- Job: close the back of a stepper motor, hold the rear bearing and shield the cable connection. Heights run rearward from the stack's rear face; x runs from the axis towards the connector.
- Stack bore: 25.1 mm, true to the rotor's axis. The 25 mm rotor ends 1.5 mm inside it, with a 0.05 mm air gap.
- Bearing: 16 mm outside, from 0.5 to 5.5, free to slide. A 0.3 mm spring and a 0.5 mm shim sit behind it.
- Shaft: 5 mm, ending at 6.55.
- Windings: octagon 38.4 mm across flats; wires lying on the coils up to 5.7 high, to stay clear of metal.
- Circuit board: 14.6 mm wide, x = 16.2 to 25, top at 6.1; solder tails at x = 21, to 6.9, within y = ±5.3. Also on its top, within y = ±5.6: two peg heads at x = 19.2, to 6.5, and the winding's four leads, pairs of 0.44 mm wire that come up at x = 16.2 to 17.4 and are soldered at x = 19. Connector below it, mouth at x = 27.3.
- Four M3 countersunk screws on a 31 mm square, 5.5 mm heads, tops at 8.05.
- Loads: 22 N radial, 20 N rearward.
- Indoors, to 80 °C. Yearly need: 300,000.

The bearing must run true to the stack's bore, so I centre the cap in the bore itself. A 25.09 mm spigot, 1.1 mm high, stops 0.4 mm short of the rotor. It is turned in one chucking with the 16.006 mm bearing seat. The seat's floor lies at 6.3 mm, which leaves room for bearing, spring and shim, and an 8.5 mm hole lets the shaft's end pass.

The body is die-cast A380, 8.55 mm long, which suits the volume. Its pocket is 6.5 mm deep and keeps bare metal 0.8 mm from the wires that lie on the coils. A groove cored between spigot and hub keeps the walls on either side of it at about 1.2 to 2 mm. Behind its floor the metal is still 4.65 mm thick, against 2.05 mm in the back around it, so pores may form there. The groove should go 2 mm deeper, to 5.9 mm, which leaves 2.65 mm.

On the connector side a 16 mm wide notch takes the board. A ledge reaches out to x = 25 and covers it, relieved to 7.3 mm over the solder tails. The screw heads sit in conical seats, 0.5 mm below the back.

The model, in build123d:

```python
"""Rear cap."""

from build123d import *

SIDE, CORNER, CORNER_R = 42, 4, 1
SHEET = 0.35  # of stator and rotor
BODY_L, FRONT_L, STACK_L = 40, 8, 67 * SHEET
REAR_L = BODY_L - FRONT_L - STACK_L
HOLE_SQUARE = 31
PLAY = 0.01
OUTER_DRAFT, INNER_DRAFT = 1.5, 3
EDGE = 0.3
SHAFT_HOLE = 8.5
NOTCH_W, NOTCH_DEPTH, LEDGE_X = 16, 6.5, 25
POCKET_R, POCKET_DEPTH, CAST_R = 19.6, 5.7, 0.8  # octagonal room for the coil ends; POCKET_DEPTH is only the rise of the bearing hub
HUB_SUNK = 0.5
SEAT_D = 16.006  # middle of 16 H6: the outer rings slide under the preload
SPIGOT_H, RING_D, RING_BORE, RING_DEPTH, REAR_HUB_D = 1.1, 25.7, 22.6, 5, 18.8  # rear spigot and hub
NOTCH_X, RELIEF_X, RELIEF_W, RELIEF_DEPTH = 14, 23, 13.4, 7.3  # room for leads, board and solder
REAR_POCKET = NOTCH_DEPTH  # depth of the octagonal room: the bare casting stays clear of the wires on the coils
SCREW_HOLE, HEAD_HOLE, HEAD_SUNK = 3.4, 6, 0.5  # tie screw seats
POLES = 8
ROTOR_D = 25
AIR_GAP = 0.05
ROTOR_BACK = SPIGOT_H + 0.4  # the rotor ends so far inside the stack, clear of the rear spigot
SPACER_L = 2
BORE_D = ROTOR_D + 2 * AIR_GAP
POLE_PITCH = 360 / POLES
SOCKET_X = 27.3
BEARING_W = 5
WAVE_FITTED = 0.3
SHIM_T = 0.5
HEAD_D = 5.5
HEAD_RIM = 0.4
REAR_BEARING = SPACER_L - ROTOR_BACK
REAR_SEAT = REAR_BEARING + BEARING_W + WAVE_FITTED + SHIM_T


def screw_places(z=0):
    return Locations([Pos(0, 0, z) * place for place in GridLocations(HOLE_SQUARE, HOLE_SQUARE, 2, 2)])


def cap_outline():
    with BuildSketch() as outline:
        Rectangle(SIDE, SIDE)
        chamfer(outline.vertices(), CORNER)
        fillet(outline.vertices(), CORNER_R)
    return outline.sketch


def octagon(apothem):
    """An octagon with a flat across each pole."""
    with BuildSketch() as shape:
        RegularPolygon(apothem, POLES, major_radius=False, rotation=POLE_PITCH / 2)
    return shape.sketch


def cap_shell(length, depth, hub_d, hub_z):
    """The drafted cup, with a solid hub in the middle."""
    with BuildPart() as shell:
        extrude(cap_outline(), length, taper=OUTER_DRAFT)
        chamfer(shell.edges().group_by(Axis.Z)[-1], EDGE)
        with BuildPart(mode=Mode.SUBTRACT) as pocket:
            with BuildSketch() as mouth:
                add(octagon(POCKET_R))
                fillet(mouth.vertices(), 2 * CAST_R)
            extrude(amount=depth, taper=INNER_DRAFT)
            with BuildSketch(Plane.XY.offset(hub_z)):
                Circle(hub_d / 2)
            extrude(amount=depth, taper=-INNER_DRAFT, mode=Mode.SUBTRACT)
            fillet(pocket.faces().sort_by(Axis.Z)[-1].edges(), CAST_R)
    return shell.part


def bearing_seat(floor):
    """The seat of a 625 bearing, 16 H6, with its lead-in."""
    with BuildPart() as seat:
        with BuildSketch(Plane.XZ):
            r = SEAT_D / 2
            Polygon((0, HUB_SUNK), (r + EDGE, HUB_SUNK), (r, HUB_SUNK + EDGE), (r, floor), (0, floor), align=None)
        revolve(axis=Axis.Z)
    return seat.part


def notch(reach):
    """The rear cap's opening for socket and board, out to x = reach."""
    with BuildPart() as room:
        with BuildSketch(Plane.XY.offset(NOTCH_DEPTH)):
            with Locations((NOTCH_X, 0)):
                RectangleRounded(reach - NOTCH_X, NOTCH_W, CAST_R, align=(Align.MIN, Align.CENTER))
        extrude(amount=-NOTCH_DEPTH, taper=-INNER_DRAFT)
    return room.part


with BuildPart() as cap:
    add(cap_shell(REAR_L, REAR_POCKET, RING_D, EDGE))
    with BuildSketch(Plane.XY.offset(EDGE)):  # spigot for the stator's bore; its root lies behind the face
        Circle((BORE_D - PLAY) / 2)
    extrude(amount=-SPIGOT_H - EDGE)
    chamfer(cap.edges().group_by(Axis.Z)[0], EDGE)
    with BuildSketch(Plane.XY.offset(-SPIGOT_H)):  # cored between spigot and hub
        Circle(RING_BORE / 2)
    extrude(amount=RING_DEPTH, taper=INNER_DRAFT, mode=Mode.SUBTRACT)
    with BuildSketch(Plane.XY.offset(HUB_SUNK)):
        Circle(REAR_HUB_D / 2)
    extrude(amount=POCKET_DEPTH, taper=-INNER_DRAFT)
    add(bearing_seat(REAR_SEAT), mode=Mode.SUBTRACT)
    Hole(SHAFT_HOLE / 2)
    with BuildSketch(Plane.XY.offset(NOTCH_DEPTH)):  # ledge that shields the board
        with Locations((LEDGE_X, 0)):
            RectangleRounded(LEDGE_X - NOTCH_X, NOTCH_W, CORNER_R / 2, align=(Align.MAX, Align.CENTER))
    extrude(amount=REAR_L - NOTCH_DEPTH, taper=OUTER_DRAFT)
    add(notch(SOCKET_X), mode=Mode.SUBTRACT)
    with BuildSketch(Plane.XY.offset(NOTCH_DEPTH)):
        with Locations((NOTCH_X, 0)):
            RectangleRounded(RELIEF_X - NOTCH_X, RELIEF_W, CAST_R, align=(Align.MIN, Align.CENTER))
    extrude(amount=RELIEF_DEPTH - NOTCH_DEPTH, taper=INNER_DRAFT, mode=Mode.SUBTRACT)
    cone_z = REAR_L - HEAD_SUNK - HEAD_RIM + (HEAD_HOLE - HEAD_D) / 2
    with screw_places(cone_z):  # sunk seats of the countersunk heads
        CounterSinkHole(SCREW_HOLE / 2, HEAD_HOLE / 2, counter_sink_angle=90)
    with BuildSketch(Plane.XY.offset(cone_z)):
        with screw_places():
            Circle(HEAD_HOLE / 2)
    extrude(amount=REAR_L - cone_z, taper=-2 * INNER_DRAFT, mode=Mode.SUBTRACT)

result = cap.part
```
